This piece turns on a robot's vertical axis and carries the whole arm. Datum: that axis, z = 0 at the reducer's face; x forward, y left; mm.

- Below: reducer pilot 380, 25 high; sixteen M12 on 422, first at 11.25°; 10 pin at (211, 0).
- Above, z = 115: turret, with M16 at (-182, 58), (-180, 125), (-125, 215), (-148, 257), (-52, 257), (55, 257), (150, 172), (290, 160), (222, -126); 12 dowels at (-150, 172), (215, 165).
- Motor face z = 237 at (0, -155): pilot 114.3, four M12 on 200, at 45°. Its gear's bearing, 80 outside, lies 22 to 35 below and must float.
- Inside: 260 gear wheel, z = 65 to 85; fixed 100 pipe with a 125 × 12 oil seal.
- On top: cable guard, four M6 on 142, at 45°.
- On the right, y = -275: striker of an optional stop, six M10 at x = ±118, ±143, ±168, z = 103.
- Tilting moment 13 kN m, torque 10.7 kN m; greased gears.
- 1,500 a year.

The piece joins a wide ring, an offset plate and a raised motor seat, with gear room inside. That is a cored shape, and 1,500 a year pays for patterns: sand-cast ductile iron.

The top plate is 25 mm thick, so every M16 gets at least 25 mm of thread. Ribs 16 mm thick support it where it overhangs the neck in front and on the right; on the left it has none. Under the overhang the neck runs up to the plate at 270 mm radius, with an 18 mm fillet. A sloping shoulder, as the neck has elsewhere, would leave a groove there, 17 mm deep and tapering to nothing: so thin an edge of sand breaks off, and the iron gets a sharp notch. With a fillet of only 5 mm, the M16 threads at (-52, 257) and (55, 257), which reach out to 271 mm radius, would break through the neck's face. The 18 mm fillet leaves about 1 mm of iron outside the thread's end and 0.6 mm outside the drill's, less than a sand casting's scatter, so a hole may still show there. That does no harm: the upper 25 mm of thread lie whole in the plate.

A ring-shaped gallery lightens the neck. It leaves 12 mm of wall round the reducer's pilot and about 37 mm of metal over the M12 face, where thread and drill point need 29.

The motor stands on a hollow pedestal, 102 mm square, which widens to 176 under the flange. Round the 80 mm bearing bore that leaves 11 mm at the flats. The bore is 0.02 mm over size and 36.5 mm deep, so the bearing has 1.5 mm to float.

The reducer's seat and the seal's bore are machined from below, the turret and motor faces from above. A drilled way from the right side lets grease in.

The model, in FreeCAD:

```python
"""Turntable. Here z = 0 is the base's mounting face, 255 below the reducer's face."""

import math
import FreeCAD as App
import Part
from FreeCAD import Vector

DRAFT, BLEND, LEAD_IN = 1.5, 8, 0.8
FLOAT = 0.02
END_FLOAT = 1.5  # the room behind a floating bearing
PITCH = {3: 0.5, 4: 0.7, 5: 0.8, 6: 1, 8: 1.25, 10: 1.5, 12: 1.75, 16: 2, 20: 2.5, 33: 2}
DOWELS = {6: 16, 10: 24, 12: 30}  # ISO 2338, lengths by diameter
Z_AXIS = Vector(0, 0, 1)


def level(z, x=0, y=0):
    """Plan view: spots are (x, y), the normal points up."""
    return App.Placement(Vector(x, y, z), App.Rotation())


def side(y, x=0, z=0):
    """Seen from the robot's right: spots are (x, z), the normal points to -y."""
    return App.Placement(Vector(x, y, z), App.Rotation(Vector(1, 0, 0), 90))


def ahead(x, y=0, z=0):
    """Seen from the front: spots are (y, z), the normal points forward."""
    return App.Placement(Vector(x, y, z), App.Rotation(Vector(1, 1, 1), 120))


def turned(angle):
    return App.Placement(Vector(0, 0, 0), App.Rotation(Z_AXIS, angle))


def polar(r, angle, x=0, y=0):
    return x + r * math.cos(math.radians(angle)), y + r * math.sin(math.radians(angle))


def evenly(count):
    return [(k + 0.5) * 360 / count for k in range(count)]


def circle_of(d, angles):
    return [polar(d / 2, angle) for angle in angles]


def oblong(u0, u1, v0, v1):
    return [(u0, v0), (u1, v0), (u1, v1), (u0, v1)]


def square(size):
    return oblong(-size / 2, size / 2, -size / 2, size / 2)


def pilot_bore(d):
    """A milled bore for a bought pilot, with room for the mill's scatter."""
    return d + (0.12 if d > 200 else 0.06)


CENTRE = [(0, 0)]


def dowel_hole(plane, spots, d, way):
    return plane, spots, d, way * (DOWELS[d] / 2 + 1), "ream"


def zero_mark(height, r, angle):
    """A witness mark, drilled in the jig of the dowel holes: the two of a joint stand in line at its zero."""
    plane = turned(angle) * App.Placement(Vector(r + 2, 0, height), App.Rotation(Vector(0, 1, 0), 90))
    return plane, CENTRE, 3, -4, "drill"


MOTOR_SQUARE, MOTOR_PILOT, MOTOR_CIRCLE = 174, 114.3, 200
REDUCER_BODY_D, REDUCER_OUTPUT, REDUCER_DOWEL = 380, 85, 10
CASE_CIRCLE, CASE_COUNT = 422, 16

DECK = 170
J1_MARK = 157
J1_SEAT = DECK + REDUCER_OUTPUT
RIM_R, RIM_TOP, NECK_R, TABLE_UNDER, TABLE_TOP = 288, 282, 272, 345, 370
J1_MODULE, J1_PINION, J1_WHEEL = 2.5, 22, 102
J1_MOTOR_Y = -J1_MODULE * (J1_PINION + J1_WHEEL) / 2
PEDESTAL, PEDESTAL_UNDER, PEDESTAL_TOP = 102, 476, 492
TABLE_PLAN = [(-182, -275), (-104, -275), (-92, -251), (92, -251), (104, -275), (182, -275), (190, -222), (262, -172), (354, -108),
              (362, 115), (300, 215), (170, 275), (-170, 275), (-215, 150), (-207, -80), (-184, -130)]
TABLE_BORE = [(pilot_bore(REDUCER_BODY_D), J1_SEAT + 50)]
TABLE_CEILING, PIPE_SEAL_BORE = TABLE_UNDER + 3, [(125, TABLE_TOP - 6)]
INPUT_SHOULDER = 35  # under the motor's face; the motor locates the input gear, and the bearing on this shoulder floats in the pedestal
PEDESTAL_BORE = [(pilot_bore(MOTOR_PILOT), PEDESTAL_TOP - 7), (80 + FLOAT, PEDESTAL_TOP - INPUT_SHOULDER - END_FLOAT)]
SOLE_BOLTS = [(-182, 58), (-180, 125), (-125, 215), (-148, 257), (-52, 257), (55, 257), (150, 172), (290, 160), (222, -126)]
SOLE_DOWELS = [(-150, 172), (215, 165)]


def outline(corners, r=0, inset=0, z=0):
    """A polygon with round corners; a third number on a corner is its own radius. An inset needs a counterclockwise polygon."""
    bends = []
    for before, here, after in zip(corners[-1:] + corners[:-1], corners, corners[1:] + corners[:1]):
        radius = here[2] if len(here) > 2 else r
        corner = Vector(here[0], here[1], z)
        u = (corner - Vector(before[0], before[1], z)).normalize()
        v = (Vector(after[0], after[1], z) - corner).normalize()
        half = u.cross(v).z / (1 + u.dot(v))  # tangent of half the turn
        reach = radius * abs(half)
        left_u, left_v = Vector(-u.y, u.x, 0), Vector(-v.y, v.x, 0)
        start, end = corner - u * reach, corner + v * reach
        centre = start + left_u * math.copysign(radius, half)
        bends.append((start + left_u * inset, end + left_v * inset, centre))
    edges = []
    for (start, end, centre), following in zip(bends, bends[1:] + bends[:1]):
        if start.distanceToPoint(end) > 1e-6:
            middle = centre + ((start + end) * 0.5 - centre).normalize() * start.distanceToPoint(centre)
            edges.append(Part.Arc(start, middle, end).toShape())
        edges.append(Part.LineSegment(end, following[0]).toShape())
    return Part.Wire(edges)


def slab(plane, corners, r, height, slope=DRAFT, edge=0):
    """An outline drawn out from a plane with draft, its far edge rounded."""
    if slope:
        inset = height * math.tan(math.radians(slope))
        solid = Part.makeLoft([outline(corners, r), outline(corners, r, inset, height)], True, True)
    else:
        solid = Part.Face(outline(corners, r)).extrude(Vector(0, 0, height))
    if edge:
        solid = solid.makeFillet(edge, [e for e in solid.Edges if abs(e.BoundBox.ZMin - height) < 0.01])
    return solid.transformed(plane.toMatrix())


def spun(plane, profile):
    """A profile of (radius, height, corner radius) turned about a plane's normal."""
    face = Part.Face(outline(profile)).rotated(Vector(0, 0, 0), Vector(1, 0, 0), 90)
    return face.revolve(Vector(0, 0, 0), Z_AXIS, 360).transformed(plane.toMatrix())


def rod(plane, d, start, stop):
    return spun(plane, oblong(0, d / 2, start, stop))


def bored(plane, mouth, steps):
    """The room of a stepped bore, (diameter, floor) from its mouth inward, each step with a lead-in."""
    way = math.copysign(1, steps[0][1] - mouth)
    profile, top = [(0, mouth)], mouth
    for d, floor in steps:
        profile += [(d / 2 + LEAD_IN, top), (d / 2, top + way * LEAD_IN), (d / 2, floor)]
        top = floor
    return spun(plane, [*profile, (0, top)])


def drilled(rows):
    """The rooms of rows of holes; a tap drill goes three pitches past its thread."""
    rooms = []
    for plane, spots, d, depth, kind in rows:
        r = d / 2
        profile = [(0, 0), (r, 0), (r, depth), (0, depth)]
        if kind == "tap":
            core, floor = r - PITCH[d] / 2, depth + math.copysign(3 * PITCH[d], depth)
            profile[3:] = [(core, depth), (core, floor), (0, floor)]
        rooms += [spun(plane * level(0, *spot), profile) for spot in spots]
    return rooms


J1_MOTOR_FACE = level(PEDESTAL_TOP, 0, J1_MOTOR_Y)
GUARD_SCREWS = circle_of(142, evenly(4))
TABLE_HOLES = {
    "guard": (level(TABLE_TOP), GUARD_SCREWS, 6, -11, "tap"),
    "case": (level(J1_SEAT), circle_of(CASE_CIRCLE, evenly(CASE_COUNT)), 12, 24, "tap"),
    "turret": (level(TABLE_TOP), SOLE_BOLTS, 16, -35, "tap"),
    "dowels": dowel_hole(level(TABLE_TOP), SOLE_DOWELS, 12, -1),
    "case dowel": dowel_hole(level(J1_SEAT), [(CASE_CIRCLE / 2, 0)], REDUCER_DOWEL, 1),
    "zero mark": zero_mark(J1_SEAT + 7, RIM_R, J1_MARK),
    "motor": (J1_MOTOR_FACE, circle_of(MOTOR_CIRCLE, evenly(4)), 12, -20, "tap"),
    "pads": (side(-275), [(way * x, 358) for way in (-1, 1) for x in (118, 143, 168)], 10, -16, "tap"),
    "grease way": (side(-251), [(0, 359)], 6, -64, "drill"),
    "grease": (side(-251), [(0, 359)], 12, -20, "tap"),
}


def column_edges(shape, z):
    """The edges round the pedestal's column at a height."""
    reach = PEDESTAL / 2 + 1
    return [e for e in shape.Edges
            if abs(e.BoundBox.ZMin - z) < 0.01 and abs(e.BoundBox.ZMax - z) < 0.01
            and e.BoundBox.XMin > -reach and e.BoundBox.XMax < reach]


def motor_pedestal():
    """The motor's column, blended into its foot and its head."""
    foot = slab(level(TABLE_TOP - 2, 0, J1_MOTOR_Y), oblong(-88, 88, -93, 74), 12, 8, 3, 2)
    column = slab(level(TABLE_TOP, 0, J1_MOTOR_Y), square(PEDESTAL), 22, PEDESTAL_UNDER - TABLE_TOP + 2, 0)
    head = slab(level(PEDESTAL_UNDER, 0, J1_MOTOR_Y), square(MOTOR_SQUARE + 2), 10, PEDESTAL_TOP - PEDESTAL_UNDER)
    pedestal = foot.fuse(column)
    pedestal = pedestal.makeFillet(BLEND, column_edges(pedestal, TABLE_TOP + 6))
    pedestal = pedestal.fuse(head)
    return pedestal.makeFillet(BLEND, column_edges(pedestal, PEDESTAL_UNDER))


def turntable_skin():
    # the plate, drawn down into the neck and cut back round it, so that a fillet and no groove lies under the overhang
    skin = slab(level(TABLE_UNDER), TABLE_PLAN, 6, TABLE_TOP - TABLE_UNDER)
    skin = skin.fuse(slab(level(TABLE_UNDER), TABLE_PLAN, 6, -20, 0))
    skin = skin.cut(spun(level(0), [(NECK_R - 2, TABLE_UNDER - 25), (400, TABLE_UNDER - 25), (400, TABLE_UNDER), (NECK_R - 2, TABLE_UNDER, 18)]))
    skin = skin.fuse(spun(level(0), [(0, J1_SEAT), (RIM_R - 1, J1_SEAT), (RIM_R, RIM_TOP, 5), (NECK_R, RIM_TOP + 3, 6),
                                     (NECK_R - 2, TABLE_UNDER - 6, 12), (225, TABLE_UNDER + 10), (0, TABLE_UNDER + 10)]))
    ribs = [slab(turned(angle) * side(8), [(240, RIM_TOP - 2), (RIM_R - 7, RIM_TOP - 2), (tip, TABLE_UNDER + 1), (240, TABLE_UNDER + 1)], 0, 16, 0)
            for angle, tip in ((-20, 306), (-6, 334), (8, 348), (22, 346), (-62, 300), (-118, 300))]
    skin = skin.multiFuse(ribs)
    skin = skin.fuse(slab(turned(-160) * ahead(240), [(-56, RIM_TOP - 4), (56, RIM_TOP - 4), (0, TABLE_UNDER - 6, 20)], 0, 41, 0))  # dog for an optional stop of J1
    skin = skin.fuse(slab(turned(J1_MARK) * ahead(240), oblong(-8, 8, RIM_TOP - 4, TABLE_UNDER - 10), 0, 41, 0))
    return skin.fuse(motor_pedestal())


def turntable_room():
    return [
        spun(level(0), [(0, J1_SEAT - 40), (187, J1_SEAT - 40), (187, 326, 10), (142, 330, 6), (140, TABLE_CEILING, 6), (0, TABLE_CEILING)]),
        spun(level(0), [(228, J1_SEAT - 40), (262, J1_SEAT - 40), (260, 328, 8), (224, 341, 8), (202, 341, 6), (202, 294, 6), (228, 292, 6)]),  # lightening gallery
        rod(level(0), 110, TABLE_UNDER, TABLE_TOP + 30),
        rod(level(0, 0, J1_MOTOR_Y), 66, TABLE_UNDER - 36, TABLE_TOP),
        rod(level(0, 0, J1_MOTOR_Y), 74, TABLE_TOP, PEDESTAL_TOP + 30),
    ]


part = turntable_skin()
part = part.cut(turntable_room())
part = part.cut([bored(level(0), J1_SEAT, TABLE_BORE), bored(level(0), TABLE_CEILING, PIPE_SEAL_BORE),
                 bored(level(0, 0, J1_MOTOR_Y), PEDESTAL_TOP, PEDESTAL_BORE)])
part = part.cut(drilled(TABLE_HOLES.values()))

result = part.removeSplitter()
Part.show(result)
```
